This shaft carries the two cams of a lift-and-swing handler and is turned by a hollow-shaft reducer. We need 40 a year.

Positions run along the shaft from the middle of the swing cam, in mm:
- Tapered bearings, bore 38, at −78.4 to −61.4 and 566 to 583. A lip seal runs on the shaft from 586 to 594.
- Swing cam, bore 38.06, ending at 79, with a 10 mm cross hole at 68.
- Lift cam, same bore, centred on 473, with a cross hole at 542.
- Reducer sleeve, bore 38, from 652 to 839. Belt pulley, bore 38, from 862 to 895.
- Keys 10 × 8: 70 long at 0, 473 and 736, and 25 long at 878. The cross holes are square to them.

The lift cam puts 4.0 kN along the shaft and 4.5 kN across it, 63.5 mm from the axis. Torque is 285 N·m, and the motor can give 410. The shaft is pushed in endwise through both cams; the second bearing comes on from the reducer's end.

Bending at the lift cam governs. The 4.5 kN across the shaft gives about 380 N·m between the bearings, and the 4.0 kN along it adds about 215 N·m in the other plane, so 440 N·m together. In the section left by the keyway that is about 95 MPa. Toughened 42CrMo4 carries it at the 38 mm that the bearings set.

The bar is sawn, roughed round, keywayed and drilled on the mill, then ground all over to 975.4 mm long. It has no shoulders, since everything slides on from an end. The diameters do the sorting. The bearing and cam seats are 38.025 mm, which presses in the bearings and lets the cams slide. From 583 mm on it is 37.97 mm, so the second bearing passes freely to its seat. Between the cams it is relieved 0.15 mm deep, so less length drags through the bores.

Keys carry the torque. The two 10 mm cross holes take pins that hold the cams endwise.

The part in build123d (millimetres):

```python
"""Camshaft. z runs along the shaft from the middle of the swing cam toward the reducer, and the keyways open toward +y; it is relieved between the cams."""

from math import hypot
from build123d import *

PIVOT_X = 473
SLIP = 0.03
SEAT = 0.025
SHIM = 0.38
ROD_EDGE = 0.4
NOSE_X = 604
CARTRIDGE_X = -110
SHAFT_D, SHAFT_END = 38, 897
CARTRIDGE_L = 50
CUP_DEPTH = 18
CARRIER_L = 39
LEFT_CUP = CARTRIDGE_X - SHIM + CARTRIDGE_L - CUP_DEPTH
RIGHT_CUP = NOSE_X - CARRIER_L + CUP_DEPTH
KEY, KEY_DEPTH, KEY_X = (10, 8, 70), 5, (0, PIVOT_X, 736)  # DIN 6885
PULLEY_KEY = (*KEY[:2], 25)
PULLEY_KEY_X = 878
CAM_HALF = 57
SWING_HUB_END = 79
PIN_D = 10
PIN_X = (68, 542)
DOWN = (Align.CENTER, Align.CENTER, Align.MAX)


def along_x(x, y=0, z=0):
    return Plane((x, y, z), x_dir=(0, 1, 0), z_dir=(1, 0, 0))


def facing_rear(x, y, z):
    return Plane((x, y, z), x_dir=(-1, 0, 0), z_dir=(0, 1, 0))


def chamfered(outline):
    """The corners (diameter, z) of a turned outline; a third number is the chamfer at that corner."""
    points = []
    for k, (d, z, *size) in enumerate(outline):
        for other in (outline[k - 1], outline[(k + 1) % len(outline)]) if size else ():
            share = size[0] / hypot((other[0] - d) / 2, other[1] - z)
            points.append((d + (other[0] - d) * share, z + (other[1] - z) * share))
        points += [] if size else [(d, z)]
    return points


def section(outline):
    """Half of a turned piece's section, to be revolved about z."""
    with BuildSketch(Plane.XZ) as sketch:
        with BuildLine():
            Polyline(*[(d / 2, z) for d, z in chamfered(outline)], close=True)
        make_face()
    return sketch.sketch


def drilled(places, d, depth, lead=0.0):
    with Locations(*places):
        Cylinder(d / 2, depth, align=DOWN, mode=Mode.SUBTRACT)
        if lead:
            Cone(d / 2, d / 2 + lead, lead, align=DOWN, mode=Mode.SUBTRACT)


def groove(d, start, end, depth):
    """The corners of a groove in a turned outline."""
    return [(d, start), (d - 2 * depth, start), (d - 2 * depth, end), (d, end)]


SEAT_D = SHAFT_D + SEAT
END_D = SHAFT_D - SLIP
KEYWAYS = [(x, KEY[2]) for x in KEY_X] + [(PULLEY_KEY_X, PULLEY_KEY[2])]
CAMSHAFT = [(0, LEFT_CUP), (SEAT_D, LEFT_CUP, ROD_EDGE), *groove(SEAT_D, SWING_HUB_END + 5, PIVOT_X - CAM_HALF - 5, 0.15), (SEAT_D, RIGHT_CUP), (END_D, RIGHT_CUP), (END_D, SHAFT_END, ROD_EDGE), (0, SHAFT_END)]

with BuildPart() as part:
    revolve(section(CAMSHAFT), Axis.Z)
    with BuildSketch(facing_rear(0, SHAFT_D / 2 - KEY_DEPTH, 0)):
        for x, length in KEYWAYS:
            with Locations((0, x)):
                SlotOverall(length, KEY[0], rotation=90)
    extrude(amount=KEY[1], mode=Mode.SUBTRACT)
    drilled([along_x(SHAFT_D, 0, x) for x in PIN_X], PIN_D, 2 * SHAFT_D)

result = part.part
```
